- Gives a tool builder's support bracket an M6 thread on top of a vacuum vessel.
- Four per pump, 1,600 a year.
- Sits on a 12 mm stainless steel 304 plate, in a round pocket 10 mm wide and 4 deep. Datum: the plate's top face.
- The pocket's centre is 17 mm from the plate's rim, and the rim's last 3 mm is bevelled.
- The joint to the plate is permanent.
- Worst load: the whole pump, 23.5 kg or 231 N, on one screw while the bracket is being fitted.
- Vacuum lies under the plate, so no screw may ever reach through.

One screw may carry 231 N, which is little for M6, so the thread's depth and the weld shape this part. It is turned and tapped from bar in stainless steel 304, to weld to the plate.

A 9.9 mm spigot, 3.5 long, drops into the 10 mm pocket and places the boss without a fixture. The body is 15 mm across, so a shoulder rests on the plate and its edge takes the weld. That edge stays 6.5 mm from the bevel.

The height of 11 mm follows from the hole: 9 mm of full M6 thread and 2 mm of run-out for the tap. The hole ends level with the plate's top, and the solid spigot closes it below. A long screw bottoms there and can't reach the vacuum wall.

The part in FreeCAD (millimetres):

```python
"""Mounting boss."""

import FreeCAD as App
import Part
from FreeCAD import Vector

BOSS_H = 11
DOWN = Vector(0, 0, -1)


def disc(d, z0, z1):
    return Part.makeCylinder(d / 2, z1 - z0, Vector(0, 0, z0))


def rim(piece, z):
    return [e for e in piece.Edges if abs(e.CenterOfMass.z - z) < 0.01]


def drill(piece, at, d, depth, pitch):
    thread = Part.makeCylinder(d / 2, depth, at, DOWN)
    core = Part.makeCylinder((d - pitch) / 2, depth + 2 * pitch, at, DOWN)
    return piece.cut(thread.fuse(core))


boss = disc(15, 0, BOSS_H)
boss = boss.makeChamfer(1, rim(boss, BOSS_H))
boss = boss.fuse(disc(9.9, -3.5, 0)).removeSplitter()
boss = drill(boss, Vector(0, 0, BOSS_H), 6, 9, 1)

result = boss.removeSplitter()
Part.show(result)
```
